Behind the stem seal of a 4,000 bar water valve we need a ring that stops the soft seal from being pushed out, and guides the needle. The needle is hardened steel, Ø2, and slides 1.5 mm.

Depths are from the valve body's end face. The body is bored Ø18 to 14 mm, then Ø7. The polymer seal, Ø7 on the outside and 2.5 mm long, has its back at 16.5 mm. An aluminium actuator screws down onto the end face and closes it, except for a Ø8.1 hole round the piston's rod. A Ø3 weep hole drains that hole to the outside. Whatever the seal pushes with has to end up in that actuator. Some water will seep past. 40 a year, plus spares.

The water pushes the seal back with π/4 × (7² − 2²) × 400 = 14.1 kN. A plain Ø7 ring would go straight into the actuator's Ø8.1 hole, so the ring has a flange of Ø17.8, 14 mm long. Inside its chamfer, and beside its drain groove, it bears on 176 mm² of aluminium with 80 MPa.

A neck of Ø6.97, 2.5 mm long, reaches down to the seal. It carries the full 400 MPa, so it is short and has only 0.03 mm of play in its bore, which supports it.

The needle's hole is Ø2.03. That gap is too small for the polymer to creep into at once, and phosphor bronze doesn't gall on hardened steel. Only the first 8.25 mm guides; behind that the hole opens to Ø2.5, which cuts friction and lets seepage away. The ring is turned from hard-drawn bar: the neck's 34.9 mm² carry 405 MPa, which is about where such bar yields, and the bore holds it. Cast or annealed bronze yields at half of that or less, and could close on the needle.

With a plain end face, water that seeps past the outside of the seal would have no way out, because the flange is pressed against the actuator and would shut it in. At full pressure it would push with π/4 × (18² − 2²) × 400 = 101 kN, or 555 MPa on 181 mm² of aluminium that yields at about 275 MPa. So the flange has a groove 1 mm wide and 0.5 mm deep in its end face, from the rim to the needle's hole, and this water reaches the weep hole too. The groove raises the seal's pressure on the actuator only from 78 MPa to 80 MPa.

CAD program (CadQuery, mm):

```python
"""Backup ring. Z = 0 is the neck's end, at the seal; the valve body's end face is at Z = 16.5."""

import cadquery as cq

FIT = 0.03  # play of the neck in its bore, and of the needle in its hole
NEEDLE_D = 2
PACKING_D = 7
BACKUP_D = 18
BACKUP_L = 16.5
BACKUP_FLANGE_T = 14
BACKUP_RELIEF_D = 2.5
DRAIN_W, DRAIN_DEEP = 1, 0.5  # lets out water that seeps past the outside of the seal

piece = (
    cq.Workplane("XY")
    .circle((PACKING_D - FIT) / 2)
    .extrude(BACKUP_L - BACKUP_FLANGE_T)
    .faces("<Z").edges().chamfer(0.3)
    .faces(">Z").workplane()
    .circle((BACKUP_D - 0.2) / 2)
    .extrude(BACKUP_FLANGE_T)
    .faces(">Z").edges().chamfer(0.3)
    .faces(">Z").workplane()
    .cboreHole(NEEDLE_D + FIT, BACKUP_RELIEF_D, BACKUP_L / 2)
)

# drain groove, from the needle's hole to the rim
groove = cq.Workplane("XY", origin=(0, 0, BACKUP_L - DRAIN_DEEP)).box(
    BACKUP_D, DRAIN_W, DRAIN_DEEP, centered=(False, True, False)
)

result = piece.cut(groove)
```
